- Corner post in the frame of an instrument's head; it holds up the worktop and, at the rear, the covers. One part is to serve all four corners.
- Datum: x from the middle, y from the front face rearward, z from the ground.
- Stands on the head floor at z 706 and carries a 5 mm rail with its underside at z 985.
- The rear posts' back face is at y 468.8. There a hood and a rear panel, both 1.2 mm sheet, meet in a seam at x ±108. M4 screws hold the hood at x ±118 and the panel at x ±98, at z 740 and 950. The hood is earthed through its screws, on bare seats.
- The hood slides down over that face, so nothing may stand proud.
- A 6 mm bar for the screen joins the rear posts at z 925 to 985.
- Room: a circuit board reaches x ±85; the hood's rear corner starts to curve at x ±140.
- Load: 200 N on the worktop, at worst all over one post.
- 2,400 a year.

Two covers meet on the face of one post, and each needs a bearing strip and a row of screws. That decides the section: 40 x 20 mm box with 2 mm walls, the wide side facing rearward. Each cover gets half the width, with its screws 10 mm from the seam. The post clears the circuit board by 3 mm.

It is S235 tube, sawn 279 mm long, welded between floor and rail and powder coated with the frame. The load is slight: 200 N on about 190 mm² beside the holes is 1 MPa.

A 2 mm wall would hold fewer than three turns of M4. I drill four 6 mm holes for rivet nuts instead and countersink them to 8.3 mm. The nuts then sit flush and the hood slides past. In the rear posts, holes and countersinks must be cleared of powder down to bare metal before the nuts go in, because the hood is earthed through them.

Across the width the holes lie evenly about the post's middle, so the same part fits left and right. It has a right way up, though: the holes are 34 mm from the foot and 35 mm from the top. Upside down they come 1 mm too high, more than the covers' 4.5 mm screw holes allow, so the foot must be marked before welding. In the front posts they face inward and serve as vents.

The part in OpenSCAD (millimetres):

```openscad
// Head post, upright. The origin is the middle of its foot, on the head floor; y points rearward.

$fn = 96;

HEAD_Z = 703;
TOP_Z = 1000;
FLOOR_T = 3;
TUBE_WALL = 2;
HEAD_FLOOR = HEAD_Z + FLOOR_T;
HEAD_POST = [40, 20];
HEAD_POST_X = 108;
WORKTOP_T = 10;
HEAD_RAIL_T = 5;
HEAD_RAIL_Z = TOP_Z - WORKTOP_T - HEAD_RAIL_T;
HOOD_SCREW_X = 118;
HEAD_PANEL_SCREW_X = 98;
HEAD_SCREW_ZS = [740, 950];
RIVET_NUT = [4, 6, 9];  // thread, body, length as set
RIVET_HEAD = 8.3;       // diameter of its flush countersunk head
eps = 0.01;

module centred(w, h, r) {
    offset(r) offset(delta = -r) square([w, h], center = true);
}

module box_section(w, h, wall, length) {
    linear_extrude(length)
        difference() {
            centred(w, h, 1.5 * wall);
            centred(w - 2 * wall, h - 2 * wall, wall / 2);
        }
}

// Countersunk hole in a tube's wall, down from z = 0.
module rivet_hole() {
    r = RIVET_NUT[1] / 2;
    head_r = RIVET_HEAD / 2;
    rotate_extrude()
        polygon([
            [0, -TUBE_WALL - eps],
            [r, -TUBE_WALL - eps],
            [r, r - head_r],
            [head_r + eps, eps],
            [0, eps]
        ]);
}

difference() {
    box_section(HEAD_POST[0], HEAD_POST[1], TUBE_WALL, HEAD_RAIL_Z - HEAD_FLOOR);
    for (x = [HOOD_SCREW_X, HEAD_PANEL_SCREW_X], z = HEAD_SCREW_ZS)
        translate([x - HEAD_POST_X, HEAD_POST[1] / 2, z - HEAD_FLOOR])
            rotate([-90, 0, 0])
                rivet_hole();
}
```
